- Job: the housing of a two-finger air gripper. It guides two shafts, carries the air and bolts to the machine.
- Datum: body centre; x along the shafts, y across, z through the thickness.
- Shafts: y = ±17, z = 0. Each carries two pistons for a 20 mm bore, whose outer faces reach x = ±52.5.
- Four end covers: 22 mm diameter, seated at x = ±57.5, behind DIN 472 circlips.
- Pinion: 20 mm over its teeth, on an 8 mm axle along z at the centre. Its 22 mm cover goes in from the back.
- Two anti-turn keys enter from the back at y = ±17; heads 15 x 7 x 5.5 mm.
- Switch in the back: 6.2 mm wide, 4.2 mm high, near x = -47.
- Machine: four M6 on 73 x 23 mm and two 4 mm dowels 45 mm apart in one narrow side; two M6 101 mm apart through the thickness, with two locating holes 82 mm apart, 3.5 mm wide and 3 mm deep, in the broad face opposite the back.
- Air: 0.6 MPa, M5 ports; diagonally opposite chambers work together, 35 cm³/s each.
- Room: 145 x 75 x 38 mm. 500 a year.

Every face carries something, and 500 a year pays for no die, so I mill and drill the body from 6061 flat bar. Hard anodising gives the piston seals a hard bore.

The block is 135 x 67 x 34 mm. The length leaves a 10 mm seat for each cover outside x = ±57.5.

Diagonal chambers are joined inside the metal. A 6 mm duct runs in each near corner, and a 3.8 mm cross drilling and a 3.5 mm stub lead to the far bore. At 35 cm³/s the stub sees 3.7 m/s. These holes are drilled before the bores, while the metal beside them is still solid. Their mouths are reamed 3.95 and 6.3 mm for pressed balls.

Each bore opens to a 21 mm throat near its end. Ports and ways enter there, clear of the piston seal's edge.

The switch grooves are 4.5 mm deep and leave 2.5 mm over the bores. Over the circlip grooves only 1.0 mm remains, and 0.8 mm at the broken edges of the end face.

CAD program (CadQuery, mm):

```python
"""Body."""

import math
import cadquery as cq

BODY_L, BODY_W, BODY_T = 135, 67, 34
ROD_Y = 17
BORE = 20
EDGE, FINE_EDGE = 0.3, 0.2  # broken edges, and those of the holes in the broad face
LEAD = 0.5  # lead-in of bores and threads
PRESS = 0.03  # interference of pins in the body
END_X = BODY_L / 2
TAP_DRILL = {3: 2.5, 4: 3.3, 5: 4.2, 6: 5.1}
MOUNT_X, MOUNT_M = 50.5, 6
MOUNT_BORE_D, MOUNT_BORE_DEPTH = 11, 5.5
MOUNT_THREAD_L, MOUNT_CLEAR_D = 12, 6.6
LOCATE_X, LOCATE_D, LOCATE_DEPTH = 41, 3.5, 3
SIDE_X, SIDE_Z, SIDE_M, SIDE_THREAD_L, SIDE_DRILL_L = 36.5, 11.5, 6, 7, 9.5
DOWEL_X = 22.5
DOWEL_D = 4
DOWEL_DEPTH = 4.5
KEY_TIP = 6.3
KEY_HEAD_L, KEY_HEAD_W, KEY_HEAD_H, KEY_LEDGE = 15, 7, 5.5, 1
KEY_H = BODY_T / 2 - KEY_TIP
PINION_L = 9
AXLE_D = 8
AXLE_PRESS_L = 6
COLLAR_T = 1
POCKET_D, POCKET_TOP = 21, PINION_L / 2 + COLLAR_T
AXLE_HOLE_L = AXLE_PRESS_L + 1
SEAT_D, SEAL_LEAD, ORING_ANGLE = 22, 0.4, 20  # the O-rings' lead-ins follow ISO 3601-2
RING_GROOVE_D = 23
RING_SLOT = 1.1
RING_EDGE = 1.5
RING_DEPTH = RING_EDGE + RING_SLOT
SEAT_DEPTH = 10
THROAT_D, THROAT_DEPTH = 21, 14.8  # ports and windows open here, where the piston seal passes them untouched
PINION_COVER_T = 5
PINION_SEAT_DEPTH = RING_DEPTH + PINION_COVER_T
DUCT_Y, DUCT_Z, DUCT_D = 27.5, 12, 6
WAY_Z, STUB_Y, STUB_D, CROSS_X, CROSS_D = 13.4, 9.5, 3.5, 35, 3.8
STUB_L, CROSS_L = END_X - CROSS_X + CROSS_D, BODY_W / 2 + STUB_Y
WINDOW_D, WINDOW_W, WINDOW_OFFSET = 12, 2.5, 8.4  # undercuts in the throats
PLUG_D = 3.95
PLUG_DEPTH = 3.5
DUCT_PLUG_D = 6.3
DUCT_PLUG_DEPTH = 5
PORT_X, PORT_Y, PORT_M, PORT_THREAD_L = 55, 24.5, 5, 5.2
BACK_PORT_L = 11
SIDE_PORT_L = 7.5
GROOVE_Y, GROOVE_END_X, GROOVE_W, GROOVE_SLOT, GROOVE_DEPTH, GROOVE_LIP = 15, -16, 6.5, 5.2, 4.5, 1.3


def point_of(d, angle=118):
    """The length of a drill's point."""
    return d / 2 / math.tan(math.radians(angle / 2))


def slope(rise, angle=30):
    """The length of a lead-in of that rise."""
    return rise / math.tan(math.radians(angle))


def hole(*steps, mouth=0):
    """A stepped hole down from z = 0. Each step is (diameter, depth, angle of the drill's point); 180 is flat."""
    r = steps[0][0] / 2
    outline = [(0, 0), (r + mouth, 0)] + [(r, -mouth)] * bool(mouth)
    for (d, depth, angle), (inner, *_) in zip(steps, [*steps[1:], (0,)]):
        outline += [(d / 2, -depth), (inner / 2, -depth - point_of(d - inner, angle))]
    return cq.Workplane("XZ").polyline(outline).close().revolve(360, (0, 0, 0), (0, 1, 0))


def windows(end):
    """The middles (y, z) of the undercuts at one end of the body: in the near throat toward a duct, in the far one toward a stub."""
    ways = (
        (cq.Vector(-ROD_Y, 0), cq.Vector(-DUCT_Y, end * DUCT_Z)),
        (cq.Vector(ROD_Y, 0), cq.Vector(STUB_Y, -end * WAY_Z)),
    )
    return [(bore + (way - bore).normalized() * WINDOW_OFFSET).toTuple()[:2] for bore, way in ways]


def port(depth):
    return hole((PORT_M, PORT_THREAD_L, 180), (TAP_DRILL[PORT_M], depth, 118), mouth=EDGE)


def seat(depth, inner, reach, bore=0):
    """A cover's seat down from z = 0, with its circlip groove and lead-in, the room behind it, and the lead-in to a bore beyond.

    The cover of a bore has an O-ring, which swells again in the circlip groove: a second lead-in takes it out of there.
    """
    r, groove = SEAT_D / 2, RING_GROOVE_D / 2
    lead = slope(SEAL_LEAD, ORING_ANGLE) if bore else slope(SEAL_LEAD)
    outline = [(0, 0), (r + SEAL_LEAD, 0), (r, -lead), (r, -RING_EDGE), (groove, -RING_EDGE), (groove, -RING_DEPTH)]
    outline += [(r + SEAL_LEAD, -RING_DEPTH), (r, -RING_DEPTH - lead)] if bore else [(r, -RING_DEPTH)]
    outline += [(r, -depth), (inner / 2, -depth), (inner / 2, -reach)]
    if bore:
        outline += [(bore / 2, -reach - slope((inner - bore) / 2))]
    outline += [(0, outline[-1][1])]
    return cq.Workplane("XZ").polyline(outline).close().revolve(360, (0, 0, 0), (0, 1, 0))


def on(normal, tool, *spots):
    """Copies of a tool at places on a face that looks along normal."""
    places = [cq.Location(cq.Plane(origin=spot, normal=normal)) for spot in spots]
    return cq.Workplane().newObject([tool.val().moved(place) for place in places])


top, back, far = BODY_T / 2, -BODY_T / 2, BODY_W / 2
body = cq.Workplane().box(BODY_L, BODY_W, BODY_T).edges().chamfer(EDGE)

# cylinder bores
body = body.cut(
    cq.Workplane("YZ").pushPoints([(-ROD_Y, 0), (ROD_Y, 0)]).circle(BORE / 2).extrude(BODY_L, both=True)
)
# ducts
body = body.cut(
    cq.Workplane("YZ")
    .pushPoints([(-DUCT_Y, -DUCT_Z), (-DUCT_Y, DUCT_Z)])
    .circle(DUCT_D / 2)
    .extrude(BODY_L, both=True)
)

for end in (-1, 1):  # rod cover seats, air ways and ports
    rod_seat = seat(SEAT_DEPTH, THROAT_D, THROAT_DEPTH, BORE)
    duct_plug = hole((DUCT_PLUG_D, DUCT_PLUG_DEPTH, 180), mouth=EDGE)
    stub = hole((PLUG_D, PLUG_DEPTH, 140), (STUB_D, STUB_L, 118), mouth=EDGE)
    cross = hole((PLUG_D, PLUG_DEPTH, 180), (CROSS_D, CROSS_L, 140), mouth=EDGE)
    undercuts = (
        cq.Workplane("YZ", origin=(end * PORT_X, 0, 0))
        .pushPoints(windows(end))
        .circle(WINDOW_D / 2)
        .extrude(WINDOW_W / 2, both=True)
    )
    body = (
        body.cut(on((end, 0, 0), rod_seat, (end * END_X, -ROD_Y, 0), (end * END_X, ROD_Y, 0)))
        .cut(on((end, 0, 0), duct_plug, (end * END_X, -DUCT_Y, -DUCT_Z), (end * END_X, -DUCT_Y, DUCT_Z)))
        .cut(on((end, 0, 0), stub, (end * END_X, STUB_Y, -end * WAY_Z)))
        .cut(on((0, -1, 0), cross, (end * CROSS_X, -far, -end * WAY_Z)))
        .cut(undercuts)
        .cut(on((0, 0, -1), port(BACK_PORT_L), (end * PORT_X, PORT_Y, back)))
        .cut(on((0, -1, 0), port(SIDE_PORT_L), (end * PORT_X, -far, 0)))
    )

# broad face: counterbored mounting threads and locating holes
mount_bore = hole((MOUNT_BORE_D, MOUNT_BORE_DEPTH, 180), mouth=FINE_EDGE)
mount_thread = hole((MOUNT_M, BODY_T, 180), mouth=LEAD)
locate = hole((LOCATE_D, LOCATE_DEPTH, 118), mouth=FINE_EDGE)
thread_top = top - MOUNT_BORE_DEPTH
body = (
    body.cut(on((0, 0, 1), mount_bore, (-MOUNT_X, 0, top), (MOUNT_X, 0, top)))
    .cut(on((0, 0, 1), mount_thread, (-MOUNT_X, 0, thread_top), (MOUNT_X, 0, thread_top)))
    .cut(on((0, 0, 1), locate, (-LOCATE_X, 0, top), (LOCATE_X, 0, top)))
)

# back face: pinion pocket, relief of the mounting threads, seats of the guide keys, switch grooves
pocket = seat(PINION_SEAT_DEPTH, POCKET_D, POCKET_TOP - back)
axle_hole = hole((AXLE_D, AXLE_HOLE_L, 180), mouth=EDGE)
relief = hole((MOUNT_CLEAR_D, BODY_T - MOUNT_BORE_DEPTH - MOUNT_THREAD_L, 180), mouth=EDGE)
body = (
    body.cut(on((0, 0, -1), pocket, (0, 0, back)))
    .cut(on((0, 0, -1), axle_hole, (0, 0, POCKET_TOP)))
    .cut(on((0, 0, -1), relief, (-MOUNT_X, 0, back), (MOUNT_X, 0, back)))
)
for inset, depth in ((KEY_LEDGE, KEY_H), (0, KEY_HEAD_H)):
    body = body.cut(
        cq.Workplane("XY", origin=(0, 0, back))
        .pushPoints([(0, -ROD_Y), (0, ROD_Y)])
        .slot2D(KEY_HEAD_L - 2 * inset, KEY_HEAD_W - 2 * inset)
        .extrude(depth)
    )
body = (
    body.faces("<Z")
    .edges()
    .filter(lambda e: abs(e.Center().x) < KEY_HEAD_L / 2 and abs(abs(e.Center().y) - ROD_Y) < KEY_HEAD_W)
    .chamfer(EDGE)
)
for width, start, depth, taper in (
    (GROOVE_SLOT, 0, GROOVE_DEPTH, 0),
    (GROOVE_W, GROOVE_LIP, GROOVE_DEPTH, 0),
    (GROOVE_SLOT + 2 * EDGE, 0, EDGE, 45),
):  # slot, undercut, and the broken edge of the lips
    body = body.cut(
        cq.Workplane("XY", origin=(0, 0, back + start))
        .pushPoints([((GROOVE_END_X - END_X) / 2, side * GROOVE_Y) for side in (-1, 1)])
        .slot2D(GROOVE_END_X + END_X + width, width)
        .extrude(depth - start, taper=taper)
    )
# the grooves' mouths, where the switch slides in
body = body.cut(
    cq.Workplane("YZ", origin=(-END_X, 0, 0))
    .pushPoints([(side * GROOVE_Y, back + (GROOVE_LIP + GROOVE_DEPTH) / 2) for side in (-1, 1)])
    .rect(GROOVE_W + 2 * EDGE, GROOVE_DEPTH - GROOVE_LIP + 2 * EDGE)
    .extrude(EDGE, taper=45)
)

# far narrow face: mounting threads and dowel holes
side_thread = hole((SIDE_M, SIDE_THREAD_L, 180), (TAP_DRILL[SIDE_M], SIDE_DRILL_L, 140), mouth=EDGE)
dowel_hole = hole((DOWEL_D - PRESS, DOWEL_DEPTH, 140), mouth=EDGE)
body = body.cut(
    on((0, 1, 0), side_thread, *[(i * SIDE_X, far, k * SIDE_Z) for i in (-1, 1) for k in (-1, 1)])
).cut(on((0, 1, 0), dowel_hole, (-DOWEL_X, far, 0), (DOWEL_X, far, 0)))

result = body
```
